This closes the outer end of a wheel bearing's housing on a rail cart. The axle ends inside. The bearing is the floating one of its pair. Depths are from the housing's front face.

- The face is about 182 mm across, with a 140 mm bore and four M8 threads on a 160 mm circle.
- The bearing's outer ring, 140 mm outside, has its front at 27 mm. It must be free to move 1.5 mm outward, and no further.
- The axle's end lies at 17 mm. A circlip 94 mm across turns with it, at 24 to 27 mm.
- Old grease has to leave through a relief valve with an M10 × 1 thread, 7 mm long, which opens at up to 0.35 bar.
- Grinding dust outside. 80 a year.

The cover is a flange with a hollow spigot. The spigot is 25.5 mm long, which leaves exactly the 1.5 mm of float in front of the outer ring. It is 139.9 mm across, so it centres the cover in the bore with 0.1 mm of play.

Inside, the spigot is opened to 126 mm. That leaves a rim 7 mm thick, which can touch only the outer ring, and lets the circlip turn freely. The hollow's floor lies 4 mm below the housing's face, 13 mm clear of the axle's end.

The middle is then 16 mm thick, more than enough for the relief valve's thread. The valve sits on a 108 mm circle, where its hole still opens into the hollow. The flange is 180 mm across and 12 mm thick, with four 9 mm holes.

All of this is round work with a few holes, so it is turned from a slice of C45 bar in two chuckings, drilled, tapped and blackened.

The model, in FreeCAD:

```python
"""Floating cover."""

import math
import FreeCAD as App
import Part
from FreeCAD import Vector

BOX_HALF = 45
BOSS_R = 90
BEARING_W = 33
FLOAT = 1.5
COVER_T, COVER_PCD, SPIGOT_D, COVER_BORE = 12, 160, 139.9, 126
FLOATING_SPIGOT = BOX_HALF - BEARING_W / 2 - 2 * FLOAT
RELIEF_PCD = 108  # old grease leaves by a valve in each cover, which opens at 0.35 bar at the most; the seals bear 0.5
CLEAR = {3: 3.4, 4: 4.5, 5: 5.5, 6: 6.6, 8: 9, 10: 11, 12: 13.5, 16: 17.5, 20: 22}


def ring_of(pcd, count, start=0):
    return [(pcd / 2 * math.cos(math.radians(start + 360 / count * k)), pcd / 2 * math.sin(math.radians(start + 360 / count * k)))
            for k in range(count)]


def chamfer_rim(shape, z, size):
    """Chamfer the round edge at height z."""
    return shape.makeChamfer(size, [e for e in shape.Edges if abs(e.CenterOfMass.z - z) < 1e-6])


COVER_HOLES = ring_of(COVER_PCD, 4)


def cover_outside(spigot):
    flange = chamfer_rim(Part.makeCylinder(BOSS_R, COVER_T), COVER_T, 2)
    boss = chamfer_rim(Part.makeCylinder(SPIGOT_D / 2, spigot, Vector(0, 0, -spigot)), -spigot, 1)
    return flange.fuse(boss).removeSplitter()


COVER_ROOM = -4  # floor of the hollow for the axle's end
RELIEF_HOLE = ring_of(RELIEF_PCD, 1, -45)
spigot = FLOATING_SPIGOT

hollow = Part.makeCylinder(COVER_BORE / 2, spigot + COVER_ROOM, Vector(0, 0, -spigot))
part = cover_outside(spigot).cut(hollow)

for holes, radius in ((COVER_HOLES, CLEAR[8] / 2), (RELIEF_HOLE, 10 / 2)):
    for x, y in holes:
        part = part.cut(Part.makeCylinder(radius, spigot + COVER_T + 2, Vector(x, y, -spigot - 1)))

result = part.removeSplitter()
Part.show(result)
```
